A vertical 12 mm guide rod slides through the floor plate of a wheel suspension. This part holds the rod's bush and its dirt wiper there. 1,200 are needed a year.

- Datum: the plate's underside. The plate is 7 mm thick, with a 19 mm hole on the rod's axis and two M3 threads 12.5 mm to either side of it.
- Plain bush: 12 bore, 14 outside, 12 long. Wiper: 12 × 16 × 3, below the bush.
- The rod's lower end rises to 5 mm below the datum; the wiper must stay on the rod.
- A sliding block comes down to 12 mm above the datum.
- Moving flanges pass on both sides of a strip 31 mm wide, which runs along the line of the screws. The next rod is 45 mm away along that line.
- Side load on the bush: 1.8 kN. Dry, some floor dust.

Bush and wiper together are 15 mm long, and only 5 mm may lie below the plate. So a spigot goes up through the plate and ends 10 mm above the datum, 2 mm short of the block.

The part is aluminium 6061-T6. Spigot and bore are turned, then the flange's outline is milled. The spigot is 18.94 mm across, a close fit in the plate's hole, so the side load goes into the plate and not into the screws. Round the 14 mm bore it leaves a 2.5 mm wall. The bush sees 1,800 / (12 × 12) = 12.5 MPa.

The flange is 5 mm thick and opens to 16 mm for the wiper. It is an oval, a 26 mm round with a 13 mm ear at each screw. That stays inside the 31 mm strip, and its 38 mm length leaves 7 mm to an equal housing on the next rod. Counterbores 3 mm deep bring the M3 heads flush.

CAD program (FreeCAD, mm):

```python
"""Lower bush housing."""

import math
import FreeCAD as App
import Part
from FreeCAD import Vector

LEAD_IN, EDGE = 0.5, 0.3  # chamfers: at the spigot's end, and at the mouth of the wiper's seat
CLEAR = {2.5: 2.9, 3: 3.4, 4: 4.5, 5: 5.5, 8: 9}
COUNTERBORE = {3: 6, 4: 7.4}
PILOT_PLAY = 0.06
WIPER = (12, 16, 3)
ROD_D = 12
BUSH = (ROD_D, 14, 15)
BUSH_D = 19
BUSH_L = BUSH[2]
BUSH_FLANGE_D = 26
BUSH_FLANGE_T = 5
BUSH_EAR_D = 13
BUSH_SCREW_PITCH = 25
BUSH_HEAD_SUNK = 3
BUSH_BLEND = 3
SIDES = (1, -1)
BUSH_HOUSING_OUTLINE = [(BUSH[1], BUSH_FLANGE_T - BUSH_L, LEAD_IN), (BUSH_D - PILOT_PLAY, BUSH_FLANGE_T - BUSH_L, LEAD_IN), (BUSH_D - PILOT_PLAY, 0), (BUSH[1], 0)]
EAR_HOLES = [(s * BUSH_SCREW_PITCH / 2, 0) for s in SIDES]


def corners(outline):
    """The (radius, z) points of an outline, with its chamfers worked in."""
    points = [Vector(p[0] / 2, 0, p[1]) for p in outline]
    result = []
    for k, (point, given) in enumerate(zip(points, outline)):
        neighbours = (points[k - 1], points[(k + 1) % len(points)])
        result += [point + (other - point).normalize() * given[2] for other in neighbours] if len(given) > 2 else [point]
    return result


def half_section(outline):
    points = corners(outline)
    return Part.Face(Part.makePolygon(points + points[:1]))


def oval_sketch(play=0):
    """A bush housing's flange: a round middle and two ears."""
    middle_r = BUSH_FLANGE_D / 2 + play
    ear_r = BUSH_EAR_D / 2 + play
    blend_r = BUSH_BLEND - play
    ear_x = BUSH_SCREW_PITCH / 2

    # one blend, touching the middle and the ear from outside
    to_middle, to_ear = middle_r + blend_r, ear_r + blend_r
    x = (to_middle**2 - to_ear**2 + ear_x**2) / (2 * ear_x)
    centre = Vector(x, math.sqrt(to_middle**2 - x**2), 0)
    ear = Vector(ear_x, 0, 0)
    on_middle = centre * (middle_r / to_middle)
    on_ear = ear + (centre - ear) * (ear_r / to_ear)
    halfway = centre + (on_middle + on_ear - centre * 2).normalize() * blend_r

    def at(point, sx, sy):
        return Vector(sx * point.x, sy * point.y, 0)

    # counterclockwise, half the outline at a time: ear, blend, middle, blend
    arcs = []
    for s in SIDES:
        arcs += [
            Part.Arc(at(on_ear, s, -s), Vector(s * (ear_x + ear_r), 0, 0), at(on_ear, s, s)),
            Part.Arc(at(on_ear, s, s), at(halfway, s, s), at(on_middle, s, s)),
            Part.Arc(at(on_middle, s, s), Vector(0, s * middle_r, 0), at(on_middle, -s, s)),
            Part.Arc(at(on_middle, -s, s), at(halfway, -s, s), at(on_ear, -s, s)),
        ]
    return Part.Face(Part.Wire([arc.toShape() for arc in arcs]))


def seat(d, depth, top, lead_in=LEAD_IN):
    """Down from the height top, a flat-bottomed bore with a lead-in."""
    bore = Part.makeCylinder(d / 2, depth - lead_in, Vector(0, 0, top - depth))
    mouth = Part.makeCone(d / 2, d / 2 + lead_in, lead_in, Vector(0, 0, top - lead_in))
    return bore.fuse(mouth)


def make_bush_housing():
    """Drawn upside down: the flange's seat, which meets the plate's underside, lies on z = 0, the spigot below it."""
    spigot = half_section(BUSH_HOUSING_OUTLINE).revolve(Vector(0, 0, 0), Vector(0, 0, 1), 360)
    flange = oval_sketch().extrude(Vector(0, 0, BUSH_FLANGE_T))
    flange = flange.cut(Part.makeCylinder(BUSH[1] / 2, BUSH_FLANGE_T))
    for x, y in EAR_HOLES:
        flange = flange.cut(Part.makeCylinder(CLEAR[3] / 2, BUSH_FLANGE_T, Vector(x, y, 0)))
        flange = flange.cut(Part.makeCylinder(COUNTERBORE[3] / 2, BUSH_HEAD_SUNK, Vector(x, y, BUSH_FLANGE_T - BUSH_HEAD_SUNK)))
    return spigot.fuse(flange).removeSplitter()


plain = make_bush_housing()
housing = plain.cut(seat(WIPER[1], WIPER[2], BUSH_FLANGE_T, EDGE))

result = housing.removeSplitter()
Part.show(result)
```
